Rear half of the wall round a patrol robot's body. Heights count from its lower edge, and sideways distances from the middle.

- It is welded round a floor panel 496 mm wide with 68 mm corners, and meets the front half 435 mm ahead of the rear face. The wall is 170 mm high.
- A rim band is screwed on at height 163.5: at 0 and 158 mm each side on the rear face, and 85 and 320 mm forward on the flanks. Its floating M4 clip nuts need 7 mm holes. They straddle the top rim, 10 mm wide and 0.6 mm thick, and a foam seal lies on that rim.
- Two M8 clamp screws for a brush, 129 mm out, slide from height 41 to 143, where their 16 mm washers meet the rim band's lower edge at 151.
- Two 18 mm ultrasonic sensors look out from just behind the wall, 52 mm out at height 135.
- A charging block is held by M5 screws 52 mm out at height 70. Its live M5 studs pass in the middle at heights 48 and 92.
- Inside, a welded cover 46 mm wide behind each brush slot keeps the rain out of the body. A plastic plate behind the holes for the sensors and the charging block presses foam washers on the wall: 30 mm ones round the sensors, and 16 mm ones round the block's screws and studs.
- Rain and knocks; 100 a year.

One strip of 2 mm 5052 makes the rear face and both flanks, so the face that meets the dock has no seam. It is laser cut flat with all its openings, then the two corners are rolled to 70 mm outside, which fits the floor's 68 mm corners.

The openings follow what passes through them:
- The brush slots are 9 mm wide for M8 screws, and 117 mm long overall, which leaves 6 mm spare above the screws' highest place.
- The sensors get 24 mm holes, 3 mm clear all round the 18 mm face, so that the wall does not clip the beam.
- The live studs get 11 mm holes, which keeps 3 mm of air between stud and wall. The block's own screws need only 5.5 mm.

At each clip nut the top rim is notched 11 mm wide and 0.6 mm deep. The nut's strip then lies level with the rim, and the foam seal sees no bump.

CAD program (build123d, mm):

```python
"""Shell rear. Its lower edge lies on z = 0; the constants that end in _Z count from the ground, 227 mm lower."""

from build123d import *

CLEAR = {2: 2.4, 3: 3.4, 4: 4.5, 5: 5.5, 6: 6.6, 8: 9}
CLIP_NUT, CLIP_NUT_HOLE = (10, 14, 0.6), 7  # M4: width, leg, strip; it floats in its hole
SKIN, PLATE = 2, 3  # the two usual sheet thicknesses
BODY_W = 500
BODY_R = 70
BODY_L = 870
SHELL_Z, SHELL_H = 227, 170
BAND_Z, BAND_H, BAND_GAP, BAND_SCREW_X, BAND_SCREW_Y = 378, 25, 1.5, (-158, 0, 158), (85, 320)  # the outer screws stand clear of the slot covers
BAND_SCREW_Z = BAND_Z + BAND_H / 2
SLOT_X, SLOT_W, SLOT_Z = 129, 9, (268, 376)
SONAR_X = 52
SONAR_Z = 362
SONAR_HOLE = 24
BLOCK_Z = 297
BLOCK_SCREW_X = 52
STRIP_OFF = 22
STUD_HOLE = 11
DOWN = (Align.CENTER, Align.CENTER, Align.MAX)
SIDES = (-1, 1)


def face_at(origin, normal, x_dir=None):
    """The plane through origin that looks along normal."""
    return Plane(origin=origin, x_dir=x_dir or ((0, 1, 0) if abs(normal[0]) == 1 else (1, 0, 0)), z_dir=normal)


def holes(plane, points, d, depth):
    """Plain holes, or threads at their major diameter, into the face that lies in plane."""
    with Locations(plane), Locations(*points):
        Cylinder(d / 2, depth, align=DOWN, mode=Mode.SUBTRACT)


def bent(points, t, r):
    """Section of sheet t thick, lying left of the path through points, with inside radius r at each corner."""
    path = [Vector(p) for p in points]
    normals = [(b - a).normalized().rotate(Axis.Z, 90) for a, b in zip(path, path[1:])]
    back = [p + (a + b) * (t / (1 + a.dot(b))) for p, a, b in zip(path, normals[:1] + normals, normals + normals[-1:])]
    with BuildSketch() as section:
        Polygon(*path, *back[::-1], align=None)
        for p, q, a, b in zip(path[1:], back[1:], normals, normals[1:]):
            for corner, radius in zip((q, p) if a.cross(b).Z > 0 else (p, q), (r, r + t)):
                fillet(section.vertices().sort_by_distance(corner)[0], radius)
    return section.sketch


def horseshoe(width, leg, t, outer_r):
    """Section of a wall that opens toward +y; the outside of its end lies on y = 0."""
    return bent([(-width / 2, leg), (-width / 2, 0), (width / 2, 0), (width / 2, leg)], t, outer_r - t)


def band_holes(z, d):
    """The screw holes round one half of the rim band, at height z of a horseshoe."""
    with Locations(*band_seats(z, PLATE + BAND_GAP)):
        Cylinder(d / 2, 3 * PLATE, align=DOWN, mode=Mode.SUBTRACT)


def clip_nut_seats():
    """Holes for the band's clip nuts in one half of the shell, and notches that let them lie flush with its rim."""
    width, _, t = CLIP_NUT
    band_holes(BAND_SCREW_Z - SHELL_Z, CLIP_NUT_HOLE)
    with Locations(*[seat.origin for seat in band_seats(SHELL_H, -SKIN / 2)]):
        Box(width + 1, width + 1, t, align=DOWN, mode=Mode.SUBTRACT)


def band_seats(z, proud):
    """Outward planes at the band's screws, proud of the shell's outside."""
    return ([face_at((x, -proud, z), (0, -1, 0)) for x in BAND_SCREW_X]
            + [face_at((s * (BODY_W / 2 + proud), y, z), (s, 0, 0)) for s in SIDES for y in BAND_SCREW_Y])


with BuildPart() as shell:
    extrude(horseshoe(BODY_W, BODY_L / 2, SKIN, BODY_R), SHELL_H)
    clip_nut_seats()
    wall = Plane.XZ.shift_origin((0, 0, -SHELL_Z))
    with BuildSketch(wall):
        with Locations(*[(s * SLOT_X, sum(SLOT_Z) / 2) for s in SIDES]):
            SlotCenterToCenter(SLOT_Z[1] - SLOT_Z[0], SLOT_W, rotation=90)
    extrude(amount=-SKIN, mode=Mode.SUBTRACT)
    holes(wall, [(s * SONAR_X, SONAR_Z) for s in SIDES], SONAR_HOLE, SKIN)
    holes(wall, [(s * BLOCK_SCREW_X, BLOCK_Z) for s in SIDES], CLEAR[5], SKIN)
    holes(wall, [(0, BLOCK_Z + s * STRIP_OFF) for s in SIDES], STUD_HOLE, SKIN)

result = shell.part
```
